The arm of a rice planter is a small cast case, open on one side, with a cam and a sliding rod in grease. The open side has to be closed round the cam's stem.

Datum: the cam's axis; x runs along the arm.

- The case's flat rim is 69 mm across, round the axis. It widens to y = ±25 between x = 22 and 40, and runs on as a nose to x = 88, y = ±11.5. A blade is screwed to the nose's side and slides along it when it is set, so nothing may stand out there.
- The round chamber is 62 mm across at its mouth.
- The cam, 52 mm across its sweep, must pass through at assembly.
- A felt ring, 54 mm inside and 60 mm outside, rubs on the outer face at 275 rpm. It sits on a 60 mm lid that is fast on the cam's stem.
- M4 threads in the rim: (34, ±19) and (77, 0).
- Mud outside.
- 3,600 a year, for left and right arms alike.

Nothing loads this cover but a felt ring and three screws. It only has to be flat, smooth and cheap, so it is laser cut from 2 mm S235, tumbled and zinc plated. A pressing tool would save little on so simple an outline.

The round hole is the one critical size. At 54 mm it lets the 52 mm cam through with 1 mm to spare all round, and still leaves the felt its full width to rub on. The cover reaches 4 mm inside the chamber's mouth, and the felt runs on that ledge. Tumbling takes off the burr that would otherwise cut the felt.

The outline follows the case's rim. It closes the rod's pocket in the nose, and its edge stays flush where the blade slides.

Three 4.5 mm holes take M4 screws: two beside the chamber and one near the tip. None holds the far side of the ring, some 70 mm from the nearest screw, and bare metal would let mud in and grease out there. So the cover is bedded in a thin bead of flange sealant, laid round the whole rim. What squeezes out along the nose is wiped off before the blade goes on, and whoever opens the arm lays a fresh bead. The plate is symmetrical about the arm's length, so it turns over to suit a left or a right arm.

CAD program (CadQuery, mm):

```python
"""Arm cover."""

import cadquery as cq

CLEAR = {3: 3.4, 4: 4.5, 5: 5.5, 6: 6.6, 8: 9, 10: 11, 12: 13.5, 16: 17}  # ISO 273
ARM_R = 34.5
NOSE_LENGTH = 88
NOSE_HALF = 11.5
ARM_COVER_T = 2
ARM_COVER_SCREWS = [(34, -19), (34, 19), (77, 0)]
LID_HOLE = 54


def oblong(x0, x1, y0, y1, r):
    """A plate of the cover's thickness with rounded corners."""
    return (
        cq.Workplane("XY")
        .center((x0 + x1) / 2, (y0 + y1) / 2)
        .rect(x1 - x0, y1 - y0)
        .extrude(ARM_COVER_T)
        .edges("|Z")
        .fillet(r)
    )


def make_arm_cover():
    """Bedded on the case's rim in flange sealant, since no screw holds the far side of the ring."""
    plan = (
        cq.Workplane("XY")
        .circle(ARM_R)
        .extrude(ARM_COVER_T)
        .union(oblong(22, 40, -25, 25, 6))
        .union(oblong(20, NOSE_LENGTH, -NOSE_HALF, NOSE_HALF, 3))
    )
    holes = (
        cq.Workplane("XY")
        .circle(LID_HOLE / 2)
        .pushPoints(ARM_COVER_SCREWS)
        .circle(CLEAR[4] / 2)
        .extrude(ARM_COVER_T)
    )
    return plan.cut(holes)


result = make_arm_cover()
```
